This is the moving half of a greased pivot that lets a yoke pitch 24° and roll 23° but not turn. Measured from the pivot's centre, the fixed cup has a radius of 5.9 mm at its sides and a crown 6.1 mm up, and its two lugs, 2.6 mm wide, lie on the pitch axis with inner faces 4.5 mm out and lower edges 0.9 mm down. Below, a nut's lip 10.5 mm in diameter carries the ball at 2.2 mm under the centre. The yoke's 6 mm stem comes up the vertical axis to 0.2 mm below the centre, with two flats 5 mm apart that face the lugs; its shoulder is 4.1 mm below the centre, and a 3 mm rod inside it ends 0.1 mm below the centre. The pull on the stem is 27 N with the drives stalled in mid-travel. One per rig makes 100 a year.

A diameter of 11.4 mm leaves 0.2 mm to the cup's sides and 0.4 mm to its crown, and rests on the nut's lip.

A groove 2.9 mm wide runs over the crown in the roll plane. The ball rolls along the lugs and pitches about them, and the groove's walls stop it turning. At 23° of roll a lug's lower edge reaches about 34° below the equator, so the groove ends at 38°.

The stem is glued in a flatted seat from below, whose roof stops the rod. The flats align the groove with the yoke. They also save the wall at the groove's ends: 0.8 mm is left there, where a round seat would leave 0.3 mm.

It is printed solid in PETG, on the flat where the stem enters. The groove's walls stand upright that way, and no support scars the running surface. A bought steel ball would be rounder, but would need the groove and the seat cut into it.

The part in build123d (millimetres):

```python
"""Pivot ball. Origin: the ball's centre. It rolls along the socket's lugs by its groove, and pitches about them."""

import math
from build123d import *

GLUE_GAP = 0.1  # a side, in glued seats
KEY_GAP = 0.05  # a side, on flats that are pushed home
RUN_GAP = 0.2  # radial, in ball seats
OVERCUT = 0.1  # how far a shape reaches into the one it meets
PIVOT_Z = 74.7
BALL_D = 11.4
NECK_D = 6
NECK_R = 3  # blend into the ball
LUG_D = 2.6  # two lugs in the cup, on the pitch axis
LUG_Y = 4.5  # their inner faces, from the ball's centre
LUG_PLAY = 0.15  # a side, in the ball's groove
GROOVE_END = 38  # degrees below the ball's equator
NECK_TOP = BALL_D / 2 * math.sqrt(1 - ((NECK_D / 2 + NECK_R) / (BALL_D / 2 + NECK_R)) ** 2)  # below the ball's centre, where the blend meets it
STEM_FLATS = 5  # the neck runs on into the ball as a stem with two flats
ROD_L = 61  # with the end that is glued in the yoke's neck
ROD_TIP_Z = 13.6
ROD_TOP = ROD_TIP_Z + ROD_L

end = math.radians(GROOVE_END)
with BuildPart() as ball:
    Sphere(BALL_D / 2)
    split(bisect_by=Plane.XY.offset(-NECK_TOP), keep=Keep.TOP)
    with BuildSketch(Plane.YZ):  # groove over the crown
        Circle(BALL_D / 2 + OVERCUT)
        Circle(LUG_Y - RUN_GAP, mode=Mode.SUBTRACT)
        Polygon((0, 0), (-BALL_D / math.tan(end), -BALL_D), (BALL_D / math.tan(end), -BALL_D), align=None, mode=Mode.SUBTRACT)
    extrude(amount=LUG_D / 2 + LUG_PLAY, both=True, mode=Mode.SUBTRACT)
    with BuildSketch(Plane.XY.offset(ROD_TOP - PIVOT_Z)):  # seat of the yoke's stem, whose roof stops the rod
        Circle(NECK_D / 2 + GLUE_GAP)
        Rectangle(BALL_D, STEM_FLATS + 2 * KEY_GAP, mode=Mode.INTERSECT)
    extrude(amount=-BALL_D / 2, mode=Mode.SUBTRACT)

result = ball.part
```
